A pallet robot checks that each lifting fork is home with an M12 inductive switch. This part holds the switch on the robot's steel end wall.

Heights are from the top of the fork's steel target, and distances from the switch's upright axis.

- Switch: threaded barrel 50 mm long, 30 g, sensing face down at height 2.5 mm. It is held by two lock nuts, 15 mm across flats and 3 mm thick.
- End wall: upright plane 35.5 mm from the axis, part of a welded steel frame.
- On the opposite side, the fork's steel yoke comes to within 20 mm of the axis, between heights 20 and 35 mm.
- The switch's height must be adjustable, as it senses only from 0.5 to 4 mm.
- Loads: nut tightening and an occasional pull on the lead.
- Dry indoor use; 600 a year.

The tab only has to hold a 30 g switch steady, so a flat plate standing out from the wall is enough. I make it from 6 mm S355, laser-cut and welded to the wall by its square end. It is then coated with the frame.

A 12.4 mm plain hole takes the M12 barrel with 0.4 mm of play. The nuts clamp from above and below, so they also set the sensing gap, and the tab needs no thread.

The plate is 24 mm wide. The nuts measure 17.3 mm over their corners, so they bear fully on it. It ends 12 mm beyond the axis, which leaves 8 mm to the yoke. The two free corners are rounded to 6 mm. From end to wall it is 47.5 mm long.

The model, in CadQuery:

```python
"""Switch tab.

The switch's axis is the z axis, and the end wall lies toward +X.
z = 0 is the tab's underside, which is welded on 33 mm above the top of the fork's target.
"""

import cadquery as cq

LENGTH = 1233
BUMPER_T = 12
SKIN_X = LENGTH / 2 - BUMPER_T
SKIN_T = 3
PLATE = 6
WALL_X = SKIN_X - SKIN_T
INNER_X = WALL_X - PLATE
FORK_X = -95
FLOAT_X = 615
YOKE_X = FORK_X + FLOAT_X
HOME_X = YOKE_X + 40

tab = (
    cq.Workplane("XY", origin=(-12, 0, 0))
    .box(INNER_X - HOME_X + 12, 24, PLATE, centered=(False, True, False))
    .edges("|Z and <X")
    .fillet(6)
    .faces(">Z")
    .workplane(origin=(0, 0, 0))
    .hole(12.4)
)

result = tab
```
